A toy's spin drive must slip when a child holds it. This piece takes torque from a loose toothed wheel and passes it through a right angle, 1.25 times faster. Depths are from a fixed thrust face.

- Pin: 2 mm steel. A second stop is at 11.1 mm.
- Driving wheel: acetal, at 7.7 to 9.7 mm, bore 4.3. Its far face has six notches with 45° sides, 0.6 deep, at 6 mm radius.
- A spring, 4.4 mm inside and 5 long as fitted, presses the wheel with 6 N, and 7 N as it rides out.
- A collar, 1.6 thick with a 4.14 bore, backs the spring. It must be held 1.1 mm from the thrust face.
- Driven gear: 12 teeth, module 0.8, 20°, shift +0.2. Its axis crosses at 16.8 mm depth, and its teeth lie 5 to 7.8 mm from the pin.
- Slip at about 60 N mm.
- The clutch must go in as one unit. 200,000 a year.

The driven gear has 12 teeth, so a 1.25 step up needs 15 face teeth. At slip they carry 60/6 = 10 N. They stand on a disc 14.7 mm across.

The disc's other side has six ramps, 0.6 mm high at 45°, which fit the wheel's notches. With 7 N, 6 mm radius and a friction of about 0.17, the wheel rides over them at 7 × 6 × 1.4 = 59 N mm. It slips either way round and does no harm. The ramps must be greased: dry, acetal on acetal has a friction of 0.3 or more, and the wheel would slip only at 7 × 6 × 1.86 = 78 N mm.

A sleeve runs on through wheel, spring and collar. It is 4.2 mm across where the wheel turns and 4 mm beyond. Its end is heat-staked over the collar to a head 5 mm across, so the clutch is one unit without a clip. The head is also the thrust face, with 0.08 mm of play.

Acetal suits the teeth, the rubbing ramps and the 2.1 mm bore, and it can be injection moulded in one piece.

The model, in CadQuery:

```python
"""Spin gear, drawn about z with its head staked. As moulded, the sleeve ends plain, 1.8 mm past the collar.

z = 0 is the height of the driven gear's axis, and the thrust face is at z = 16.8: a depth in the brief is 16.8 - z.
"""

import math
import cadquery as cq

PIN_DRAFT = 0.6
PRESSURE_ANGLE = 20
BACKLASH = 0.1
CROWN_MODULE, SPIN_CROWN_TEETH, SHAFT_TEETH, SPIN_CROWN_WIDTH = 0.8, 15, 12, (-0.1, 1.1)  # the face teeth and the driven gear; the width counts from the pitch radius
GEAR_BORE_D = 2.1
CASE_WALL = 1.4
CASE_LEVELS = (-9.3, -18.2, -21.3)
CLUTCH_WHEEL_Y = (-7.1, -9.1)
CLUTCH_SLEEVE_D = 4
CLUTCH_SPRING_L = 5
CLUTCH_DOGS, DOG_H, DOG_R = 6, 0.6, (5.2, 6.8)
CLUTCH_COLLAR_T = 1.6
CLUTCH_HEAD_D = 5


def pitch_r(teeth):
    return CROWN_MODULE * teeth / 2


SPIN_CROWN_R = pitch_r(SPIN_CROWN_TEETH)


def tooth_angle(teeth, shift, r):
    """Half the angle that an involute tooth spans at the radius r, in radians."""
    pressure = math.radians(PRESSURE_ANGLE)
    roll = math.acos(min(pitch_r(teeth) * math.cos(pressure) / r, 1))
    play = BACKLASH * (0.4 if shift > 0 else 1.2) / CROWN_MODULE
    return (math.pi / 2 + 2 * shift * math.tan(pressure) - play) / teeth + math.tan(pressure) - pressure - math.tan(roll) + roll


def crown_levels(pinion, shift):
    """How far the tips and roots of a crown wheel lie from its pinion's axis."""
    return pitch_r(pinion) + CROWN_MODULE * (shift - 0.8), pitch_r(pinion) + CROWN_MODULE * (shift + 1.2)


def crown_tooth(teeth, pinion, shift, width):
    """One face tooth, on +x, for a pinion whose axis crosses at z = 0. Its pressure angle rises outward."""
    tip, root = crown_levels(pinion, shift)

    def rack(r):
        rolling = r * pinion / teeth
        slope = math.tan(math.acos(pitch_r(teeth) * math.cos(math.radians(PRESSURE_ANGLE)) / r))
        half = rolling * (math.pi / pinion - tooth_angle(pinion, shift, rolling)) - BACKLASH * 1.4 * CROWN_MODULE

        def at(level, way):
            return (r, way * min(half + (level - rolling) * slope, r * math.pi / teeth - 0.24 * CROWN_MODULE), level)

        return cq.Wire.makePolygon([at(tip, -1), at(tip, 1), at(root + 0.05, 1), at(root + 0.05, -1)], close=True)

    return cq.Workplane(obj=cq.Solid.makeLoft([rack(pitch_r(teeth) + w) for w in width], True))


SHAFT_SHIFT = 0.2
CLUTCH_BACK, CLUTCH_FRONT = (-y for y in CLUTCH_WHEEL_Y)
SPIN_TIPS, SPIN_DISC = crown_levels(SHAFT_TEETH, SHAFT_SHIFT)
CASE_FLOOR = -CASE_LEVELS[1] - CASE_WALL
THRUST_PLAY = 0.08

SPIN_DISC_D = 2 * (SPIN_CROWN_R + SPIN_CROWN_WIDTH[1]) + 0.5
CLUTCH_SEAT_D = CLUTCH_SLEEVE_D + 0.2
CLUTCH_COLLAR_TOP = CLUTCH_FRONT + CLUTCH_SPRING_L + CLUTCH_COLLAR_T
head_top = CASE_FLOOR - THRUST_PLAY
seat_top = CLUTCH_FRONT + DOG_H
sleeve_foot_r = CLUTCH_SLEEVE_D / 2 + (CLUTCH_COLLAR_TOP - seat_top) * math.tan(math.radians(PIN_DRAFT))
bore_r, lead_in = GEAR_BORE_D / 2, 0.3

# disc, clutch seat, drafted sleeve and head, around the bore
gear = (
    cq.Workplane("XZ")
    .polyline([
        (bore_r, SPIN_DISC),
        (SPIN_DISC_D / 2, SPIN_DISC),
        (SPIN_DISC_D / 2, CLUTCH_BACK),
        (CLUTCH_SEAT_D / 2, CLUTCH_BACK),
        (CLUTCH_SEAT_D / 2, seat_top),
        (sleeve_foot_r, seat_top),
        (CLUTCH_SLEEVE_D / 2, CLUTCH_COLLAR_TOP),
        (CLUTCH_HEAD_D / 2, CLUTCH_COLLAR_TOP),
        (CLUTCH_HEAD_D / 2, head_top),
        (bore_r + lead_in, head_top),
        (bore_r, head_top - lead_in),
    ])
    .close()
    .revolve(360, (0, 0, 0), (0, 1, 0))
)

# the clutch's ramps, at 45 degrees
dog = (
    cq.Workplane("YZ", origin=(DOG_R[0], 0, 0))
    .polyline([(-1.2, CLUTCH_BACK - 0.2), (1.2, CLUTCH_BACK - 0.2), (0.4, CLUTCH_BACK + DOG_H), (-0.4, CLUTCH_BACK + DOG_H)])
    .close()
    .extrude(DOG_R[1] - DOG_R[0])
)
for k in range(CLUTCH_DOGS):
    gear = gear.union(dog.rotate((0, 0, 0), (0, 0, 1), k * 360 / CLUTCH_DOGS))

# the face teeth
tooth = crown_tooth(SPIN_CROWN_TEETH, SHAFT_TEETH, SHAFT_SHIFT, SPIN_CROWN_WIDTH)
for k in range(SPIN_CROWN_TEETH):
    gear = gear.union(tooth.rotate((0, 0, 0), (0, 0, 1), -90 + k * 360 / SPIN_CROWN_TEETH))

result = gear
```
